- Job: a shelf in a drone's frame. It carries two circuit boards above and holds down a survey camera below.
- Datum: the middle of its front edge, which rests on a cross former; y runs aft.
- Side walls: inner faces 52 mm apart, 1.5 mm thick, taking 10 mm tabs at y 22.5 and 48.5.
- Motor bulkhead: 3 mm thick, leaning 8°, its front face at y 66.6. It takes 10 mm tabs at x ±17.
- Boards: four M3 fixings on a 30.5 mm square centred at y 37.5.
- Camera: centred at y 32.5; foam pads, 11 × 36 mm, press up at x ±16 with about 24 N together. Its lead must come up through the shelf.
- A straight key must reach the motor's two lower screws from ahead, at x −5.7 and 6.7, sloping down forward by 8° through the shelf. It is a 2.5 mm key, and at the bulkhead's front face its axis is 4.6 and 3.5 mm above the shelf's underside.
- Quantity: 150 a year.

The key's path decides the outline. It crosses the shelf at a shallow angle, so a round hole would not do. A notch 20 mm wide runs from y 19.5 to the rear edge, and the camera's lead rises through it too. What remains is a plate with two arms, each tied to a side wall and to the bulkhead.

The key at x −5.7 sets where the notch starts. It measures 1.4 mm from axis to corner. At y 25.5 its axis is only 1.1 mm below the shelf, so a notch that started there would catch it by 0.3 mm. At y 19.5 the axis passes 1.9 mm under the edge, which clears the key by 0.5 mm.

I rout it from 1.5 mm phenolic laminate, which insulates the boards above. Four side tabs stand out by the walls' thickness. Two rear tabs stand out by 3 mm, through the bulkhead, so the arms cannot lift under the pads' 24 N. Round reliefs at the tab roots make room for the cutter.

The board holes are 4.2 mm, for knurled standoffs pressed in. They leave 3.1 mm of laminate beside the notch.

CAD program (CadQuery, mm):

```python
"""Deck.

Here y runs forward and stations count aft from the drone's nose, so the front edge lies at y = -177.5. The underside is z = 0.
"""

import math
import cadquery as cq

BAY = 52  # between the side walls
PLATE, BULKHEAD_T = 1.5, 3
RELIEF = 1.6
TENON = 10
DECK_Z = 50
MID_FORMER = 177.5
BULKHEAD = 242.5
DECK_TENONS, DECK_TENON_X, DECK_NOTCH = (200, 226), 17, (10, 197)  # half width and station of the notch
PRESS_HOLE = 4.2
PROP_STATION = 277
THRUST_Z, THRUST_ANGLE = 65, 8  # the shaft dips forward, toward the centre of mass
STACK, STACK_HOLES = 215, 30.5  # station of the boards, on the usual 30.5 square
STACK_POINTS = [(i * STACK_HOLES / 2, k * STACK_HOLES / 2) for i in (1, -1) for k in (1, -1)]


def at(x, station, z):
    return cq.Vector(x, -station, z)


def on_shaft(station):
    """A frame on the propeller's axis, with z aft and y up."""
    hub = cq.Location(at(0, PROP_STATION, THRUST_Z), cq.Vector(1, 0, 0), 90 - THRUST_ANGLE)
    return hub * cq.Location(cq.Vector(0, 0, station - PROP_STATION))


def both_sides(points):
    """An outline that is symmetric about y, from its right half."""
    return points + [(-x, y) for x, y in points[::-1]]


def under_shaft(z):
    """Where the bulkhead's front face passes a height: how far over the shaft, and at which station."""
    (_, centre_y, centre_z), angle = on_shaft(BULKHEAD).toTuple()[0], math.radians(THRUST_ANGLE)
    over = (z - centre_z) / math.cos(angle)
    return over, -centre_y - over * math.sin(angle)


end, (notch_x, notch) = under_shaft(DECK_Z + PLATE)[1], DECK_NOTCH

# The notch passes the camera's lead, and lets a key line up with both of the motor's lower screws.
deck = (
    cq.Workplane("XY")
    .polyline(both_sides([(notch_x, -notch), (notch_x, -end), (BAY / 2, -end), (BAY / 2, -MID_FORMER)]))
    .close()
    .extrude(PLATE)
    .edges("|Z")
    .filter(lambda edge: edge.Center().y > 1 - end or abs(edge.Center().x) > notch_x + 1)
    .fillet(1)
)

# Room for the cutter at the tenons' roots
root = (TENON + RELIEF) / 2
reliefs = [(side * BAY / 2, -station + k * root) for side in (1, -1) for station in DECK_TENONS for k in (1, -1)]
reliefs += [(side * DECK_TENON_X + k * root, -end) for side in (1, -1) for k in (1, -1)]
deck = deck.cut(cq.Workplane("XY").pushPoints(reliefs).circle(RELIEF / 2).extrude(PLATE))

# Tenons into the side walls and the bulkhead
side_tenons = (
    cq.Workplane("XY")
    .pushPoints([(side * (BAY + PLATE) / 2, -station) for side in (1, -1) for station in DECK_TENONS])
    .rect(PLATE, TENON)
    .extrude(PLATE)
)
end_tenons = (
    cq.Workplane("XY")
    .pushPoints([(side * DECK_TENON_X, -end - BULKHEAD_T / 2) for side in (1, -1)])
    .rect(TENON, BULKHEAD_T)
    .extrude(PLATE)
)
deck = deck.union(side_tenons).union(end_tenons)

stack_holes = (
    cq.Workplane("XY")
    .pushPoints([(x, y - STACK) for x, y in STACK_POINTS])
    .circle(PRESS_HOLE / 2)
    .extrude(PLATE)
)
result = deck.cut(stack_holes)
```
